In a servo's greased gearbox this wheel takes the drive from the motor at 27 to 7 and passes it to a small steel pinion fixed in its centre. The motor's pinion has 7 teeth of module 0.3, 20 degrees, shifted +0.55, at 5.1 mm from the wheel's axis, and pushes with up to 5.7 N while the wheel turns at up to 9,600 rpm; the steel pinion offers a toothed end 0.6 mm long, with 8 teeth of module 0.3, 20 degrees and shift +0.6, turned down to 2.6 mm. Measured from the face it runs on, another gear passes over it at 0.85 mm, and fixed or turning parts stand 4.35 mm from its axis on two sides; we need 3,000 a year.

A tooth force of 5.7 N does not call for hard steel. 7075-T6 is light and needs no hardening after cutting, which could warp so thin a disc. Its wear against the motor's pinion is to be tested.

The wheel has 27 teeth with a shift of -0.55, which cancels the pinion's and keeps the 5.1 mm centre distance. It is 8.37 mm over the tips, so 0.165 mm remains to the parts beside it. The face is 0.6 mm, as long as the steel pinion's end, and leaves 0.25 mm under the gear above. The teeth are thinned by 0.024 mm for backlash.

The hole is broached to the shape of the pinion's teeth: 0.01 mm tight on their turned tips, line to line on their flanks and clear of their round roots. Torque passes by form, not by friction alone. The disc is parted off bar, broached, and then hobbed on that hole, so that the rim runs true to it.

The model, in build123d:

```python
"""First wheel."""

from collections import namedtuple
from math import acos, cos, hypot, pi, radians, sin, sqrt, tan
from build123d import *

MODULE = 0.3
PINION_BACKLASH, WHEEL_BACKLASH = 0.006, 0.024  # taken off the thickness of each tooth
Gear = namedtuple("Gear", "teeth shift addendum pressure_angle backlash", defaults=(1, 20, PINION_BACKLASH))
FIRST_WHEEL = Gear(27, -0.55, backlash=WHEEL_BACKLASH)
HAT_PINION = Gear(8, 0.6, 0.8)


def tip_d(gear):
    return MODULE * (gear.teeth + 2 * gear.addendum + 2 * gear.shift)


def root_d(gear):
    return MODULE * (gear.teeth - 2.5 + 2 * gear.shift)


FIRST_STUB_D = 2.6
STUB_GRIP = 0.01
ROOT_FILLET = 0.12
FIRST_FACE = 0.6


def polar(r, angle):
    return (r * cos(angle), r * sin(angle))


def half_tooth(gear, r):
    """Half the angle that an involute tooth spans at radius r."""
    pressure, pitch_r = radians(gear.pressure_angle), MODULE * gear.teeth / 2
    roll = acos(min(1, base_r(gear) / r))
    thickness = MODULE * (pi / 2 + 2 * gear.shift * tan(pressure)) - gear.backlash
    return thickness / (2 * pitch_r) + tan(pressure) - pressure - tan(roll) + roll


def base_r(gear):
    return MODULE * gear.teeth / 2 * cos(radians(gear.pressure_angle))


def flank_foot(gear):
    """The radius at which the round root ends and the involute begins."""
    return max(base_r(gear), root_d(gear) / 2 + ROOT_FILLET)


def teeth_outline(gear, outside=None):
    """All teeth of a spur gear, the first on +x; each flank is two arcs through five points of its involute."""
    tip, step, base = (outside or tip_d(gear)) / 2, 2 * pi / gear.teeth, base_r(gear)
    first, last = (sqrt(r * r - base * base) for r in (flank_foot(gear), tip))
    radii = [hypot(base, first + (last - first) * share) for share in (0, 0.3, 0.55, 0.8, 1)]
    flanks = [[[polar(r, k * step + side * half_tooth(gear, r)) for r in radii] for side in (-1, 1)] for k in range(gear.teeth)]
    with BuildSketch() as outline:
        with BuildLine():
            for k, (left, right) in enumerate(flanks):
                for flank in (left, right):
                    ThreePointArc(*flank[:3])
                    ThreePointArc(*flank[2:])
                ThreePointArc(left[-1], polar(tip, k * step), right[-1])
                ThreePointArc(right[0], polar(root_d(gear) / 2, (k + 0.5) * step), flanks[(k + 1) % gear.teeth][0][0])
        make_face()
    return outline.sketch


def serration(pinion, stub_d):
    """Corners of the broached hole for a pinion's stub teeth: tight on their turned tips, line to line on their flanks, clear of their round roots."""
    root, tip, step = flank_foot(pinion), (stub_d - STUB_GRIP) / 2, 2 * pi / pinion.teeth
    flank = (root, (root + tip) / 2)
    tooth = [*[(r, -1) for r in flank], *[(tip, side) for side in (-1, -0.5, 0, 0.5, 1)], *[(r, 1) for r in reversed(flank)]]
    return [polar(r, k * step + side * half_tooth(pinion, r)) for k in range(pinion.teeth) for r, side in tooth]


gear = FIRST_WHEEL
face = FIRST_FACE
hole = serration(HAT_PINION, FIRST_STUB_D)

with BuildPart() as wheel:
    extrude(teeth_outline(gear), face)
    with BuildSketch():
        Polygon(*hole, align=None)
    extrude(amount=face, mode=Mode.SUBTRACT)

result = wheel.part
```
